- Carries the oil compensator and the locating pinger of a seabed crawler, between two frame rails.
- Rails: 60 wide, level, 500 between centres, open to screws from above.
- Datum: the compensator's centre, midway between the rails. The rails reach 255 forward of it and 365 aft.
- Compensator: 310 in diameter, with four M8 screws from below on a 200 circle, at 45 degrees to the rails. It weighs about 12 kg, filled and with its cover.
- Pinger post: 30 in diameter, 223 forward, one M8 screw from below.
- The hoses must not be worked by a sagging support.
- Sea water; four vehicles a year.

A flat plate does the whole job, so nothing is folded. It is laser cut from 5052, which stands up well to sea water, and painted.

The plate is 550 × 400, from 150 aft of the datum to 250 forward. It covers the rails to within 5 mm of their outer faces and leaves 27 mm in front of the pinger's screw.

Stiffness sets the thickness. Over the 440 mm between the rails, 12 kg at the middle bends a 5 mm plate by about 0.7 mm. A 3 mm plate would sag (5/3)³ times as far, over 3 mm. Stress is only about 8 MPa.

Four 6 mm holes, 240 apart along each rail, take M5 screws with 0.5 mm of play each way. Welding can shift the rails by 1 to 2 mm, so their M5 holes are spotted through the tray and tapped after the frame is welded. The M8 holes are 9 mm.

The part in CadQuery (millimetres):

```python
"""Oil tray. The origin is the plate's middle, 50 forward of the compensator's centre; y points aft.
OIL_Y, OIL_TRAY_Y and PINGER_Y are counted from the vehicle's middle."""

import math
import cadquery as cq

SIDES = (-1, 1)
CLEAR = {3: 3.2, 4: 4.5, 5: 5.5, 6: 6.6, 8: 9, 10: 11, 12: 13.5, 16: 17.5, 20: 22}


def on_circle(diameter, count, first=0):
    turns = [math.radians(first + 360 * k / count) for k in range(count)]
    return [(diameter / 2 * math.cos(a), diameter / 2 * math.sin(a)) for a in turns]


def on_corners(width, height, x=0, y=0):
    return [(x + i * width / 2, y + j * height / 2) for i in SIDES for j in SIDES]


RAIL_X = 250
OIL_Y, OIL_TRAY, OIL_TRAY_Y = -735, (2 * RAIL_X + 50, 400, 5), -785
OIL_TRAY_BOLTS, OIL_SCREWS = on_corners(2 * RAIL_X, 240), on_circle(200, 4, 45)
PINGER_Y = -958

width, length, t = OIL_TRAY
result = (
    cq.Workplane("XY")
    .box(width, length, t)
    .edges("|Z")
    .fillet(15)
    .faces(">Z")
    .workplane(origin=(0, 0, 0))
    .pushPoints(OIL_TRAY_BOLTS)
    .hole(6)
    .faces(">Z")
    .workplane(origin=(0, 0, 0))
    .pushPoints([*((x, y + OIL_Y - OIL_TRAY_Y) for x, y in OIL_SCREWS), (0, PINGER_Y - OIL_TRAY_Y)])
    .hole(CLEAR[8])
)
```
